The fingers of a robot's gripper swing between two aluminium cheeks. Please design the pivot pin.

From the middle plane, the cheeks' inner faces lie 25 mm to each side and their outer faces 33 mm. Both have a reamed 10 mm hole. Between them turns a bronze hub, 49 mm long with a 10 mm bore, through about 31 degrees. The next pivot is 32 mm away. At full grip, with the jaws nearly shut, one pivot takes about 1 kN, which enters 22 mm from the middle plane on each side.

The cheeks have to be held firmly together, yet the hub must never be pinched, however hard someone tightens things. The pin has to come out with ordinary spanners. Rain and dirt are normal. Each gripper has four pins, 80 a year in all.

Firm cheeks and a free hub are at odds if a plain bolt is used, because its nut can bend the cheeks inward until they grip the hub. I make a fitted bolt with a shoulder. The 9.96 mm shank is 65.8 mm long, 0.2 less than the cheeks measure outside. The nut nips them by that much, then its washer lands on the shoulder and stops. The hub has 1 mm of play, so it stays free.

Beyond the shoulder there is a short plain seat for the washer, a relief and an M8 thread, ending 12 mm past the cheek. The head is a 16 mm hexagon; turning from hexagon bar gives it without milling, and it clears the next pivot.

Half the load on a 7 mm lever bends the pin with 3.5 N m, or 36 MPa. 42CrMo4 has ample reserve for knocks, and zinc plating protects it.

CAD program (CadQuery, mm):

```python
"""Finger pin, along z. The head's underside is at z = 0, on the outer face of one cheek and 33 mm from the middle plane; the thread points to +z."""

import math
import cadquery as cq

PITCH = 1.25
PLAY = 0.04  # running and slip fits, off the shaft
CHEEK_IN = 25
CHEEK_T = 8
FINGER_PIN_D = 10

# diameter, grip, thread, head across flats
diameter, grip, thread, flats = FINGER_PIN_D, 2 * (CHEEK_IN + CHEEK_T), 8, 16
PIN_THREAD, PIN_NIP, PIN_SEAT = 12, 0.2, 1.2

r, head, corner = (diameter - PLAY) / 2, round(0.3 * flats), flats / math.sqrt(3)
shoulder, end = grip - PIN_NIP, grip + PIN_THREAD
start = shoulder + PIN_SEAT
root = thread / 2 - 0.75 * PITCH

# The profile of a round piece along z, through (radius, z)
profile = [
    (0, -head),
    (flats / 2 - 0.5, -head),
    (corner + 0.5, -head + 0.6 * (corner + 1 - flats / 2)),
    (corner + 0.5, 0),
    (r, 0),
    (r, shoulder - 0.3),
    (r - 0.3, shoulder),
    # a seat for the washer, a relief and a thread, which follow a shoulder
    (thread / 2, shoulder),
    (thread / 2, start),
    (root, start),
    (root, start + 1.5 * PITCH),
    (thread / 2, start + 2.25 * PITCH),
    (thread / 2, end - 0.75 * PITCH),
    (thread / 2 - 0.75 * PITCH, end),
    (0, end),
]

hexagon = (
    cq.Workplane("XY")
    .workplane(offset=-head)
    .polygon(6, 2 * corner)
    .extrude(2 * (head + grip))
)

pin = (
    cq.Workplane("XZ")
    .polyline(profile)
    .close()
    .revolve(360, (0, 0, 0), (0, 1, 0))
    .intersect(hexagon)
)

result = pin
```
